In a vacuum robot's dirt bin a woven screen keeps coarse dirt below and lets the air pass up to the filter. This frame carries the screen, hangs from the bin's hinged lid, swings up with it, and must pull off for washing. From the bin's middle and the lid's underside: the lid, of clear polycarbonate, has four bosses 5.4 mm in diameter and 2.8 mm deep with 2.72 mm holes, at (-64, 0), (64, 0), (0, -33) and (0, 34). Its handle recess hangs down 4.8 mm between them. The screen's plane is 11 mm down, where the bin measures 149.8 x 88.7 mm inside. If the screen clogs, 2,700 Pa pulls the frame up. Needed: 50,000 a year.

A clogged screen is the load case: 148.6 x 88 mm x 0.0027 MPa = 35 N upward, about 9 N at each boss. The frame is moulded in ABS, 2.4 mm thick.

Those are also its outside sizes, so it clears the bin's walls by 0.3 mm front and rear and a little more at the sides. Eight windows between 3 mm bars support the screen, which is bonded underneath, and leave most of the area open.

Four posts rise from the middle bars to the lid's bosses, outside the handle's recess. Each ends in a split peg 2.8 mm across, which is 0.08 mm larger than its hole. Below the peg the post is 3.2 mm thick, and this shoulder bears on the boss. Suction therefore presses the frame home: 9 N on 1.8 mm² is 5 MPa.

The pegs are split so that the frame pulls off for washing. A solid peg 0.08 mm too large presses on its hole with about 25 MPa; on 24 mm² and with friction of 0.3, each takes 180 N to draw, and the frame's bars break first. It also stretches the boss to some 40 MPa, at which polycarbonate cracks in time. Each post is therefore slit from its tip, 0.9 mm wide and 6 mm deep. The peg's halves are 2.6 mm rounds, each set 0.1 mm outward, so that they touch the hole only in their middles; a 0.3 mm chamfer leads them in.

Up to the hole's mouth each half is a spring 3.2 mm long. It gives by 0.04 mm under 3 x 2,300 MPa x 0.34 mm⁴ x 0.04 mm / (3.2 mm)³ = 2.9 N, and the frame comes off with 8 x 2.9 N x 0.3 = 7 N. The ABS bears 19 MPa at the halves' roots and eases in time, but even half the grip holds a frame that weighs 0.1 N. The boss's 1.34 mm wall is bent by 0.32 x 2.9 N x 2 mm = 1.9 N mm; if only 1 mm of its depth takes that, the stress is 6 MPa.

The part in FreeCAD (millimetres):

```python
"""Mesh frame. Its posts are pushed into the lid, so that it swings up with it; it must pull off for washing.

The origin is the robot's, on the floor: the bin's middle lies at x = -28, y = 19, and the lid's underside at z = 77.
"""

import math

import FreeCAD as App
import Part
from FreeCAD import Vector

DRAFT = 0.6
SEAT_LAND = 2.8
BIN, BIN_TOP, BIN_LID_Z, MESH_Z = (-105, 49, -28, 66), 75.5, 77, 66
WEDGE = 4
MESH_POSTS = [(-92, 19), (36, 19), (-28, -14), (-28, 53)]
PEG, PEG_OUT, PEG_LEAD = 2.6, 0.1, 0.3  # each half of a peg is a round, set this far outward; chamfer at its tip
SLIT = (0.9, 6)  # width at the tip, and depth


def rect(x0, x1, y0, y1, z0, z1, r):
    """A block with rounded upright edges."""
    box = Part.makeBox(x1 - x0, y1 - y0, z1 - z0, Vector(x0, y0, z0))
    return box.makeFillet(r, [e for e in box.Edges if e.BoundBox.ZLength > (z1 - z0) / 2])


def posts(points, d, z0, z1, angle=DRAFT):
    """Round pins of diameter d at z0."""
    h = z1 - z0
    if angle:
        return [Part.makeCone(d / 2, d / 2 - lean(h, angle), h, Vector(x, y, z0)) for x, y in points]
    return [Part.makeCylinder(d / 2, h, Vector(x, y, z0)) for x, y in points]


def lean(length, angle=DRAFT):
    return length * math.tan(math.radians(angle))


def bin_wall(k, z):
    """y of the bin's rear (k = 2) or front (k = 3) wall at a height."""
    return BIN[k] + lean(BIN_TOP - z, WEDGE if k == 2 else -WEDGE)


def slit(x, y):
    """A slot along y, open at the pegs' tips; it narrows downward by the draft angle."""
    top, bottom = SLIT[0] / 2, SLIT[0] / 2 - lean(SLIT[1])
    z0, z1 = BIN_LID_Z - SLIT[1], BIN_LID_Z
    profile = Part.makePolygon([
        Vector(x - bottom, y - 2, z0),
        Vector(x + bottom, y - 2, z0),
        Vector(x + top, y - 2, z1),
        Vector(x - top, y - 2, z1),
        Vector(x - bottom, y - 2, z0),
    ])
    return Part.Face(profile).extrude(Vector(0, 4, 0))


x0, x1, y0, y1 = BIN[0] + 2.7, BIN[1] - 2.7, bin_wall(2, MESH_Z) + 2.3, bin_wall(3, MESH_Z) - 2.3
w, h = (x1 - x0 - 7) / 4, (y1 - y0 - 7) / 2

frame = rect(x0, x1, y0, y1, MESH_Z, MESH_Z + 2.4, 2)
discs = posts(MESH_POSTS, 5, MESH_Z, MESH_Z + 2.4, 0)
windows = [
    rect(x0 + 5 + i * w, x0 + 2 + (i + 1) * w, y0 + 5 + j * h, y0 + 2 + (j + 1) * h, MESH_Z, MESH_Z + 2.4, 1.5).cut(discs)
    for i in range(4) for j in range(2)
]
frame = frame.cut(windows)

pins = posts(MESH_POSTS, 3.5, MESH_Z + 2.4, BIN_LID_Z - SEAT_LAND, 1.5)
# split pegs, 2.8 across: their halves spring into the lid's 2.72 holes, so that the frame pulls off by hand
for s in (1, -1):
    pins += posts([(x + s * PEG_OUT, y) for x, y in MESH_POSTS], PEG, BIN_LID_Z - SEAT_LAND, BIN_LID_Z, 0)
frame = frame.fuse(pins).removeSplitter()
frame = frame.cut([slit(x, y) for x, y in MESH_POSTS]).removeSplitter()

tips = [e for e in frame.Edges if isinstance(e.Curve, Part.Circle) and abs(e.CenterOfMass.z - BIN_LID_Z) < 1e-4]
frame = frame.makeChamfer(PEG_LEAD, tips)

result = frame
Part.show(result)
```
